- Second-last gear in the foot drive of a toy robot. It takes the drive from a small pinion and passes it to the gear on the wheel's axle.
- Axial datum: the gear case's parting.
- Runs free on a fixed 2 mm steel pin, 8.5 mm from the axle. The axle is 2 mm thick and passes along the whole case.
- Output gear on that axle: 24 teeth, module 0.5, 20°, shifted −0.3, from 0.9 to 4.7 mm.
- Driving pinion: 10 teeth, module 0.5, shifted +0.3, free from −2.2 to 1.2 mm. Its shaft will be placed to suit.
- Thrust faces in the case at −2.02 and 5.12 mm.
- Reduction from the driving pinion: at least 2.5, more if it fits.
- About 400 rpm, greased, both ways. Stall puts 98 mN m on the axle.
- 200,000 a year.

The axle decides the large wheel. It leaves 8.5 − 1 = 7.5 mm of radius. With 28 teeth shifted by −0.3 the tips reach 7.35 mm and pass it by 0.15 mm; 29 teeth would reach 7.6 mm and rub. So the stage gives 2.8:1.

On the output side, 8.5 mm between axes and 24 teeth call for a 10-tooth pinion. It is shifted +0.3, since so few teeth would otherwise be deeply undercut at the root.

Wheel and pinion are one acetal moulding, which runs on steel with little grease and needs no joint to carry the torque. The wheel is 2.5 mm wide. The pinion runs on to a total length of 6.9 mm, which leaves 0.24 mm of end play and covers the output gear's full 3.8 mm.

At stall the pinion's teeth carry 98 / 6 = 16 N. With a form factor near 0.25 that is 16 / (3.8 × 0.5 × 0.25), about 34 MPa. The bore is 2.15 mm.

The part in FreeCAD (millimetres):

```python
"""Third gear."""

import math
import FreeCAD as App
import Part
from FreeCAD import Vector

MODULE, SHIFT, BACKLASH = 0.5, 0.3, 0.06
PINION_TEETH = 10
THIRD_TEETH = 28
GEAR_PIN = 2
THIRD_SPAN = (-1.9, 5)
GEAR_FACE = 2.5


def slope(degrees):
    return math.tan(math.radians(degrees))


def polar(radius, degrees):
    return Vector(radius * math.cos(math.radians(degrees)), radius * math.sin(math.radians(degrees)), 0)


def gear_face(teeth, shift):
    """Involute teeth of 20 degrees, the first on +x."""
    pitch = MODULE * teeth / 2
    base = pitch * math.cos(math.radians(20))
    root = pitch - MODULE * (1.25 - shift)
    tip = pitch + MODULE * (1 + shift - 0.15 * (shift > 0))

    def involute(r):
        a = math.acos(min(base / r, 1))
        return math.degrees(math.tan(a) - a)

    def half(r):
        thickness = MODULE * (math.pi / 2 + 2 * shift * slope(20)) - BACKLASH
        return math.degrees(thickness / (2 * pitch)) + involute(pitch) - involute(r)

    low = max(base, root + 0.1)
    flank = [(r, half(r)) for r in (low, (low + tip) / 2, tip)]
    edges = []
    for k in range(teeth):
        def at(r, a, n=0):
            return polar(r, 360 * (k + n) / teeth + a)

        edges += [
            Part.LineSegment(at(root, -half(low)), at(low, -half(low))).toShape(),
            Part.Arc(*[at(r, -a) for r, a in flank]).toShape(),
            Part.LineSegment(at(tip, -half(tip)), at(tip, half(tip))).toShape(),
            Part.Arc(*[at(r, a) for r, a in flank[::-1]]).toShape(),
            Part.LineSegment(at(low, half(low)), at(root, half(low))).toShape(),
            Part.LineSegment(at(root, half(low)), at(root, -half(low), 1)).toShape(),
        ]
    return Part.Face(Part.Wire(edges))


def toothed(teeth, shift, z0, z1):
    face = gear_face(teeth, shift).translated(Vector(0, 0, z0))
    return face.extrude(Vector(0, 0, z1 - z0))


def running_bore(z0, z1):
    return Part.makeCylinder((GEAR_PIN + 0.15) / 2, z1 - z0 + 2, Vector(0, 0, z0 - 1))


def compound_gear(teeth, span):
    gear = toothed(teeth, -SHIFT, span[0], span[0] + GEAR_FACE)
    gear = gear.fuse(toothed(PINION_TEETH, SHIFT, span[0] + 1, span[1]))
    return gear.cut(running_bore(*span)).removeSplitter()


def make_third_gear():
    return compound_gear(THIRD_TEETH, THIRD_SPAN)


result = make_third_gear()
Part.show(result)
```
